- Stiffens the base of a rack-lifting robot across its width, between two lengthwise ribs.
- Datum: the middle of the rib's length, on the base's top face.
- The base is 8 mm weldable steel and may be cut to suit. The lengthwise ribs' inner faces are at 122 mm to each side; these ribs are over 35 mm high.
- Worst load: a lift screw beside the rib presses down with 4 kN at mid-length.
- At one of the two positions, cable bundles run along both lengthwise ribs, touching them, with centres 25 mm up. The larger is 13 mm thick. Two camera cables also cross the rib there, 62 mm to one side of its middle, in a bundle 7 mm thick with its centre 35 mm up.
- Over the same position a guard plate lies 50 mm up. At the other, a battery tray begins 4.5 mm from the rib's middle plane.
- Dry indoor use; 3,000 a year.

The rib has to be deep in the middle and low at its ends, where the cables pass. I cut it from 8 mm S355 by laser, since a flat profile needs no tooling and welds straight to the base.

It is 45 mm high over the middle 156 mm, which leaves 5 mm under the guard. Taken alone as a beam on the lengthwise ribs, it sees 4,000 × 244/4 = 244 Nm, or 90 MPa. The last 20 mm at each end drop to 18 mm, just below the larger bundle. The moment there is only 40 Nm, so the stress is about the same, 93 MPa. A slope joins the two heights.

At its full height the rib would block the camera cables: their underside is 31.5 mm up, 13.5 mm below the top edge. So that edge has a notch 16 mm wide, centred 62 mm from the middle and cut down to 28 mm above the base, with 5 mm radii at the bottom. It leaves 3.5 mm under the bundle and 4.5 mm on each side. The rib's other half has the same notch, so that it can't be welded in the wrong way round. The moment at each notch's inner side is 2,000 × 68 = 136 Nm, which gives 130 MPa on the 28 mm left. That is the rib's highest stress, against a yield point of 355 MPa.

Two tenons, 30 mm long and 7 mm deep, locate the rib in slots in the base. They end 1 mm inside the plate, so nothing projects below.

CAD program (CadQuery, mm):

```python
"""Cross rib."""

import cadquery as cq

BASE_T = 8
RIB_T = 8
RIB_DEEP = 45
RIB_LOW = 18
RIB_X = 126
TENON = 30
CROSS_TENONS = (-70, 70)
CABLE_NOTCHES = (-62, 62)  # the camera cables pass through one; with both, the rib fits either way round
NOTCH_W = 16
NOTCH_LOW = 28
NOTCH_R = 5


def both_ways(half):
    """A symmetric outline from its right half."""
    return [*half, *((-x, y) for x, y in half[::-1])]


end = RIB_X - RIB_T / 2  # the harnesses pass over its lowered ends

# A rib lying flat: X along it, Y up from the base plate.
flat = cq.Workplane("XY").workplane(offset=-RIB_T / 2)

bar = (
    flat
    .polyline(both_ways([(end, 0), (end, RIB_LOW), (end - 20, RIB_LOW), (end - 44, RIB_DEEP)]))
    .close()
    .extrude(RIB_T)
)

tenons = (
    flat
    .pushPoints([(x, 0) for x in CROSS_TENONS])
    .rect(TENON, 2 * (BASE_T - 1))
    .extrude(RIB_T)
)

notches = (
    flat
    .pushPoints([(x, RIB_DEEP) for x in CABLE_NOTCHES])
    .rect(NOTCH_W, 2 * (RIB_DEEP - NOTCH_LOW))  # its upper half lies above the rib
    .extrude(RIB_T)
    .edges("|Z")
    .fillet(NOTCH_R)
)

result = bar.union(tenons).cut(notches)
```
